All supply lines of a welding robot but the welding current and wire enter through one removable plate at the rear of its cast base. The box behind it is 142 mm high, 292 wide at the top and 297 at the foot, with walls 12 to 14 mm thick; from the middle of its lower edge, M5 threads lie at y −139, −22 and 139, each at z 8 and 134. The plate has to carry two heavy-duty sockets (flange 42 x 106, body 29 x 69, M4 screws 88 apart), two M25 fittings, three G3/8 bulkhead fittings, an M5 earth screw and two closed openings for later options, whose 62 x 48 covers take four M4 on 50 x 36. It is sealed by a gasket and must stand plugging by hand. 1,500 a year.

All these openings lie in one flat face, so one laser-cut S235 plate, 292 x 141 mm, carries everything. It starts 1 mm above the box's lower edge and can't touch what the base stands on.

Thickness comes from the threads. At 4.76 mm, M4 has nearly seven turns and M5 six, so socket and cover screws need no nuts inside the crowded box.

The sockets stand upright side by side, 54 mm apart, which leaves 12 mm between their flanges for the plugs' housings. They keep to one end of the plate. The three G3/8 fittings go in a column at the other, in 17 mm holes, so hoses and power leads enter apart; some 90 mm behind the plate, the gas and air hoses join the power leads in one bundle. M25 fittings and the two 34 mm option openings fill the middle.

Six plain 5.5 mm holes match the box. The outer corners are rounded to 6 mm.

The model, in CadQuery:

```python
"""Connector plate, drawn lying flat.

The origin is the middle of the box's lower edge. x is the brief's y, y is its z, and z runs from the plate's outer face into the box.
"""

import cadquery as cq


def grid(us, vs):
    return [(u, v) for u in us for v in vs]


def both(size):
    return -size, size


CLEAR = {3: 3.4, 4: 4.5, 5: 5.5, 6: 6.6, 8: 9, 10: 11, 12: 13.5, 16: 18}
THICK_PLATE = 4.76
BOX_Y = 146
BOX_H = 142
BOX_SCREWS = grid((-BOX_Y + 7, -22, BOX_Y - 7), (8, BOX_H - 8))
POWER_SOCKETS, POWER_SOCKET_PITCH = [(110, 71), (56, 71)], 88  # encoders, motors
FEEDER_SOCKET, SPARE_PORT, EARTH_STUD, GAS_INLETS = (6, 105), (-4, 58), (22, 26), [(-116, 112), (-116, 82)]
BLANK_AT = [(-60, 100), (-64, 42)]
BLANK_SCREWS = grid(both(25), both(18))
GREASE_INLET = (-116, 40)

socket_screws = [(y, z + dz) for y, z in POWER_SOCKETS for dz in both(POWER_SOCKET_PITCH / 2)]
blank_screws = [(y + dy, z + dz) for y, z in BLANK_AT for dy, dz in BLANK_SCREWS]

windows = (
    cq.Workplane("XY")
    .pushPoints(POWER_SOCKETS)
    .rect(30, 70)
    .extrude(THICK_PLATE)
    .edges("|Z")
    .fillet(3)
)

plate = (
    cq.Workplane("XY")
    .center(0, (1 + BOX_H) / 2)
    .rect(2 * BOX_Y, BOX_H - 1)
    .extrude(THICK_PLATE)
    .edges("|Z")
    .fillet(6)
    .cut(windows)
)

result = (
    plate.faces(">Z")
    .workplane(origin=(0, 0, THICK_PLATE))
    .pushPoints(BOX_SCREWS)
    .hole(CLEAR[5])
    .pushPoints([FEEDER_SOCKET, SPARE_PORT])
    .hole(25.4)
    .pushPoints([*GAS_INLETS, GREASE_INLET])
    .hole(17)
    .pushPoints(BLANK_AT)
    .hole(34)
    # M4 and M5 threads, right through the plate
    .pushPoints(socket_screws + blank_screws)
    .hole(4)
    .pushPoints([EARTH_STUD])
    .hole(5)
)
```
